Two syringes of 10 ml and their valves sit above a steel cabinet floor. If they leak, the liquid must stay off the steel: catch at least 40 ml, in a tray that the user can take out and empty.

From the floor's top, the inner face of the rear wall and the centreline of the hatch in that wall:
- the syringes hang 15 mm either side of the centreline, 39 mm from the wall, and the valves reach to 99 mm;
- free space is 31 mm to either side and 123 mm deep;
- the hatch is 60 mm wide, and its sill is 15 mm above the floor;
- the lower screw of the hatch's cover comes through the wall on the centreline, 9.5 mm above the floor, and its tip stands 4.5 mm in;
- a moving yoke comes down to 21 mm above the floor, but is parked 60 mm higher for service.

Leaks may be any common extraction solvent, and are emptied the same day. Two trays per machine, 200 a year.

The hatch sets the width and the yoke the height. At 58 mm wide the tray passes the 60 mm opening with 1 mm each side. At 11 mm high it stays 10 mm below the yoke's lowest point; with the yoke parked, it is lifted over the sill and drawn out. Its 116 mm length reaches under syringes and valves and fits the 118.5 mm that the cover's screw leaves of the 123 mm space.

The pocket is 54 x 112 x 9 mm, which holds 54 ml to the brim. Walls and floor are 2 mm.

I mill it from polypropylene plate, because 200 a year do not justify a mould. Polypropylene stands a day's contact with these solvents, though some swell it if left. The pocket's 7 mm corners let a stout cutter clear it quickly and are easy to wipe; the outside corners have 4 mm.

The part in OpenSCAD (millimetres):

```openscad
// Drip tray. x = 0 is the hatch's centreline and z = 0 the floor's top;
// y = 0 is the tray's rear end, which stands 6 mm in front of the rear wall's inner face.

$fn = 96;

HATCH_W = 60;
eps = 0.01;

function both(half, middle = 0) = [middle - half, middle + half];

// An upright block over the spans xs, ys and zs, its vertical edges rounded.
module block(xs, ys, zs, radius) {
    translate([xs[0], ys[0], zs[0]])
        linear_extrude(zs[1] - zs[0])
            offset(r = radius)
                offset(delta = -radius)
                    square([xs[1] - xs[0], ys[1] - ys[0]]);
}

module tray() {
    difference() {
        block(both(HATCH_W / 2 - 1), [-116, 0], [0, 11], 4);
        block(both(HATCH_W / 2 - 3), [-114, -2], [2, 11 + eps], 7);
    }
}

tray();
```
